Please draw the cover for the service opening in the winch case. The opening is 104 mm wide and 150 mm high, with 10 mm corner radii, in a flat wall of thin sheet. Four captive M4 nuts surround it, at 116 mm across and 162 mm up, centred on the opening.

Depot staff take the cover off to reach the line, often with cold or gloved hands, after it has sat wet and dirty for weeks. It must shed rain and weigh next to nothing. Nothing leans on it in flight but the air. The wall is flat for at least 80 mm to either side of the opening's middle. Volume: 120 a year.

A flat sheet is enough to close the opening: 134 x 180 mm, which laps the opening by 15 mm all round and leaves 9 mm from the screws' centres to the edges. With four screws and only air on it, 1 mm of 5052 is stiff enough and weighs about 66 g, tab included.

Covers like this stick once dirt has dried behind them. A notch in the edge, 6 mm deep, would get neither a finger nor a screwdriver under the sheet: its floor would still be 9 mm outside the opening, with only flat wall behind it, and a stuck cover would give a gloved hand nothing to pull on. So the middle of one long edge has a tab, 30 mm wide and bent square outward to stand 20 mm off the wall, with its corners rounded by 5 mm. Its bend has an inside radius of 2 mm and starts 1 mm outside the edge, so that it needs no relief cuts and the lap stays whole. The tab's outer face is then 71 mm from the opening's middle, where the wall is still flat. It stands upright and holds no rain.

The 4.5 mm holes give the screws some play against the captive nuts. Corners are rounded by 9 mm. The piece is laser-cut complete, needs no bending but that of the tab, has its edges broken so that it doesn't cut gloves, and is anodised clear.

The model, in CadQuery:

```python
"""Hatch."""

import cadquery as cq

CLEAR = {3: 3.4, 4: 4.5, 5: 5.5, 6: 6.6, 8: 9}  # clearance holes
WRAP_T, WRAP_R = 1, 2  # sheet, and the inside radius of its bend
HATCH = (134, 180)
HATCH_SCREWS = (116, 162)
HATCH_TAB = (30, 20, 5, 4)  # to pull a stuck cover off by: width, height off the wall, corners, and how far its outer face is outside the edge

hatch = (
    cq.Workplane("XY")
    .box(*HATCH, WRAP_T, centered=(True, True, False))
    .edges("|Z")
    .fillet(9)
    .faces(">Z")
    .workplane(origin=(0, 0, WRAP_T))
    .rect(*HATCH_SCREWS, forConstruction=True)
    .vertices()
    .hole(CLEAR[4])
)

width, height, corner, out = HATCH_TAB
edge, face = -HATCH[0] / 2, -HATCH[0] / 2 - out
tab = (  # the bend starts outside the edge, and needs no relief
    cq.Workplane("XZ", origin=(0, width / 2, 0))
    .moveTo(edge + 1, 0)
    .lineTo(edge + 1, WRAP_T)
    .lineTo(face + WRAP_T + WRAP_R, WRAP_T)
    .tangentArcPoint((face + WRAP_T, WRAP_T + WRAP_R), relative=False)
    .lineTo(face + WRAP_T, height)
    .lineTo(face, height)
    .lineTo(face, WRAP_R + WRAP_T)
    .tangentArcPoint((face + WRAP_R + WRAP_T, 0), relative=False)
    .close()
    .extrude(width)
    .edges("|X and >Z")
    .fillet(corner)
)

result = hatch.union(tab)
```
